- Joins the end of a hollow porcelain to a flat terminal plate on an outdoor high-voltage pole.
- Datum: the pole's axis and the joint face, with which the porcelain's ground end is level.
- Porcelain: neck 200 mm in diameter, up to 3% larger as fired, with round grooves 14, 25 and 36 from its end. The sheds begin 68 from the end. Every millimetre of metal shortens the insulation.
- The joint to the porcelain is grouted.
- Terminal plate: a 285 disc with eight M10 threads on a 262 circle. Eight bolts hold the lower end and four the upper. Washers are 20 across.
- Loads: 2500 N pulling the joint apart, with 225 N m of bending at the lower end.
- 1250 A at 50 Hz flows along the axis, through the ring.
- 3,600 a year.

An iron ring round 1250 A would heat, so the flange is aluminium A356. I sand-cast it round a core, because the grout needs a groove inside the bore that no plain pattern would release.

The bore is 212 mm. It gives 6 mm of grout, and still 3 if the neck fires 3% large. The groove is 1.5 mm deep and faces those in the porcelain, so the grout locks between them. At the groove the collar's wall is still over 9 mm.

The flange is 50 mm high and ends before the sheds. Its rim is 285 mm across and 12 thick. With holes on 262, each washer sits between the collar's fillet and the rim's edge. The worst of eight bolts carries 2500/8 + 4 x 225/(8 x 0.262) = 740 N.

Eight ribs stand between the holes. The outside has 1.5 degrees of draft. The joint face is machined and chamfered 1 mm.

The part in FreeCAD (millimetres):

```python
"""Housing flange."""

import math
import FreeCAD as App
import Part
from FreeCAD import Vector


def polar(radius, angle):
    return Vector(radius * math.cos(math.radians(angle)), radius * math.sin(math.radians(angle)), 0)


def heading(way):
    return math.degrees(math.atan2(way.y, way.x))


CLEAR = {4: 4.5, 5: 5.5, 6: 6.6, 8: 9, 10: 11, 12: 13.5, 16: 17.5}  # clearance holes
HOUSING_NECK = 200
HOUSING_RIM, HOUSING_RIM_T, HOUSING_COLLAR, HOUSING_FLANGE_H, HOUSING_PCD = 285, 12, 235, 50, 262
HOUSING_RIB = (47, 3.5)
FLANGE_BOLTS = 8
RIB_T = 7
DRAFT_ANGLE = 1.5
FLANGE_EDGE = 1  # chamfer round the joint face
DRAFT = math.tan(math.radians(DRAFT_ANGLE))
BOLT_STEP = 360 / FLANGE_BOLTS
CEMENT_T = 6
CEMENT_KEY = 1.5
ORIGIN = Vector(0, 0, 0)
AXIS_Z = Vector(0, 0, 1)


def outline(*corners):
    """A polygon through corners (x, y), or (x, y, radius) where they are rounded."""
    points = [Vector(c[0], c[1], 0) for c in corners]
    count = len(points)
    starts, ends, arcs = [], [], []
    for i, corner in enumerate(corners):
        p = points[i]
        if len(corner) < 3:
            starts.append(p)
            ends.append(p)
            arcs.append(None)
            continue
        radius = corner[2]
        u = (points[i - 1] - p).normalize()
        v = (points[(i + 1) % count] - p).normalize()
        half = u.getAngle(v) / 2
        inward = (u + v).normalize()
        start = p + u * (radius / math.tan(half))
        end = p + v * (radius / math.tan(half))
        middle = p + inward * (radius / math.sin(half) - radius)
        starts.append(start)
        ends.append(end)
        arcs.append(Part.Arc(start, middle, end).toShape())
    edges = []
    for i in range(count):
        if arcs[i]:
            edges.append(arcs[i])
        edges.append(Part.LineSegment(ends[i], starts[(i + 1) % count]).toShape())
    return Part.Face(Part.Wire(edges))


def section(*corners):
    """Half a round piece: corners (radius, z), to be revolved about z."""
    face = outline(*corners)
    face.rotate(ORIGIN, Vector(1, 0, 0), 90)
    return face


def cement_wall(neck, height):
    """The flange's bore from its mouth down, with the groove that locks the cement."""
    r = neck / 2 + CEMENT_T
    return [(r, height), (r, height - 12), (r + CEMENT_KEY, height - 15), (r + CEMENT_KEY, 15), (r, 12)]


def rib_plan(rim, collar, side, inner, z, inset):
    """A rib along x seen from above, with its fillets to the collar, drawn in by inset at height z."""
    cy = side + 3
    centre = Vector(math.sqrt((collar / 2 + 3) ** 2 - cy ** 2), cy, 0)
    out = Vector(centre).normalize()
    half = [
        out * inner,
        out * (collar / 2 - inset),
        centre + (Vector(0, -1, 0) - out).normalize() * (3 + inset),
        Vector(centre.x, side - inset, 0),
        Vector(rim / 2, side - inset, 0),
    ]
    a, b, c, d, e = [Vector(p.x, p.y, z) for p in half]
    a2, b2, c2, d2, e2 = [Vector(p.x, -p.y, z) for p in half]
    return Part.Wire([
        Part.LineSegment(a, b).toShape(),
        Part.Arc(b, c, d).toShape(),
        Part.LineSegment(d, e).toShape(),
        Part.LineSegment(e, e2).toShape(),
        Part.LineSegment(e2, d2).toShape(),
        Part.Arc(d2, c2, b2).toShape(),
        Part.LineSegment(b2, a2).toShape(),
        Part.LineSegment(a2, a).toShape(),
    ])


def flange_form(rim, rim_t, collar, height, rib):
    """The outside of a flange: rim, collar and ribs as they are cast, all with draft and fillets, and the machined chamfer round the joint face."""
    edge, top, side = rim / 2 - DRAFT * rim_t, collar / 2 - DRAFT * (height - rim_t), (RIB_T + DRAFT * height) / 2
    flank = [(side + 5, 1), (side + 5, rim_t), (side, rim_t, 3), (side - 0.5, rim_t + 4)]
    toe, shoulder = Vector(edge - 2, rim_t + 3, 0), Vector(top + 3.5, rib[0], 0)
    back = (toe + shoulder) * 0.5 + polar(rib[1], heading(shoulder - toe) - 90)

    web = Part.makeLoft([
        rib_plan(rim, collar, side, top - 4, rim_t, 0),
        rib_plan(rim, collar, side, top - 4, height, DRAFT * (height - rim_t)),
    ], True, True)

    foot = outline(*flank, *[(-y, *rest) for y, *rest in flank[::-1]])
    # x of the outline along y, y along z
    foot.Placement = App.Placement(Vector(top - 4, 0, 0), App.Rotation(Vector(1, 1, 1), 120))
    foot = foot.extrude(Vector(rim / 2 - top + 4, 0, 0))

    envelope = section(
        (top - 3, 2), (edge - 1.6, 2), (toe.x, toe.y, 6), (back.x, back.y, 35), (shoulder.x, shoulder.y, 3), (top - 3, shoulder.y)
    ).revolve(ORIGIN, AXIS_Z, 360)
    envelope.rotate(ORIGIN, AXIS_Z, 180)  # seam away from the rib

    one_rib = web.fuse(foot).common(envelope).removeSplitter().Solids[0]
    ribs = [one_rib.rotated(ORIGIN, AXIS_Z, k * BOLT_STEP) for k in range(FLANGE_BOLTS)]

    slope = math.radians(DRAFT_ANGLE)
    form = section(
        (0, 0),
        (rim / 2 - FLANGE_EDGE, 0),
        (rim / 2 - FLANGE_EDGE * math.sin(slope), FLANGE_EDGE * math.cos(slope)),
        (edge, rim_t, 1),
        (collar / 2, rim_t, 3),
        (top, height, 2),
        (0, height),
    ).revolve(ORIGIN, AXIS_Z, 360)
    return form.multiFuse(ribs).removeSplitter()


neck = HOUSING_NECK
rim = HOUSING_RIM
rim_t = HOUSING_RIM_T
collar = HOUSING_COLLAR
height = HOUSING_FLANGE_H
rib = HOUSING_RIB
pcd = HOUSING_PCD

casting = flange_form(rim, rim_t, collar, height, rib)
bore = section((0, 0), (0, height), *cement_wall(neck, height), (neck / 2 + CEMENT_T, 0)).revolve(ORIGIN, AXIS_Z, 360)
casting = casting.cut(bore)
holes = [
    Part.makeCylinder(CLEAR[10] / 2, height, polar(pcd / 2, (k + 0.5) * BOLT_STEP))
    for k in range(FLANGE_BOLTS)
]
casting = casting.cut(Part.makeCompound(holes))

result = casting.removeSplitter()
Part.show(result)
```
